- Start button in the top of a household floor robot. A finger presses it, and it works a key switch below.
- Datum: underside of the cover around the button's hole, z 0, on the hole's axis.
- Cover: hole 20.5 mm across; outer surface at z +4. The button should end flush there. The cover's underside is relieved 25 mm across around the hole; beyond that it lies at z −1.
- Key switch: plunger 3.4 mm across on the axis, top at z −2.5, stroke 0.3 mm.
- Two screw posts, 5 mm across at their tips and 5.15 mm at the cover, stand at 15 mm either side of the axis below the cover.
- A status lamp and an infrared receiver lie on the board underneath and work through the button.
- It must not fall out when the robot is turned over.
- 50,000 a year, indoors.

Light and infrared have to pass, so the button is injection moulded in a tinted PC grade that transmits both. The top is an even 1.8 mm thick.

It is a cap 20 mm across, which leaves 0.25 mm all round in the hole. A 3 mm stem on the axis reaches z −2.5 and rests on the plunger, so the press starts without lost motion.

A flange 23 mm across lies under the cover. It overlaps the hole's edge by 1.25 mm and keeps the button captive without a clip. It also stays 0.9 mm clear of the screw posts. Its upper face sits 0.3 mm below the cover, so the button hangs free and rests on the switch alone.

The hollow underside keeps the wall thin, and the whole shape draws straight out of a two-part mould.

The model, in CadQuery:

```python
"""Button."""

import cadquery as cq

PLAY = 0.3
HEIGHT = 77
ROOF_Z = 73
BUTTON_D = 20

r, top = BUTTON_D / 2, HEIGHT - ROOF_Z
button = (
    cq.Workplane("XZ")
    .polyline([
        (0, -2.5),
        (1.5, -2.5),
        (1.6, top - 1.8),
        (r - 1.7, top - 1.8),
        (r - 1.6, -1.35),
        (r + 1.5, -1.35),
        (r + 1.5, -PLAY),
        (r, -PLAY),
        (r - 0.1, top),
        (0, top),
    ])
    .close()
    .revolve(360, (0, 0), (0, 1))
    .faces(">Z")
    .edges()
    .fillet(0.8)
)

result = button
```
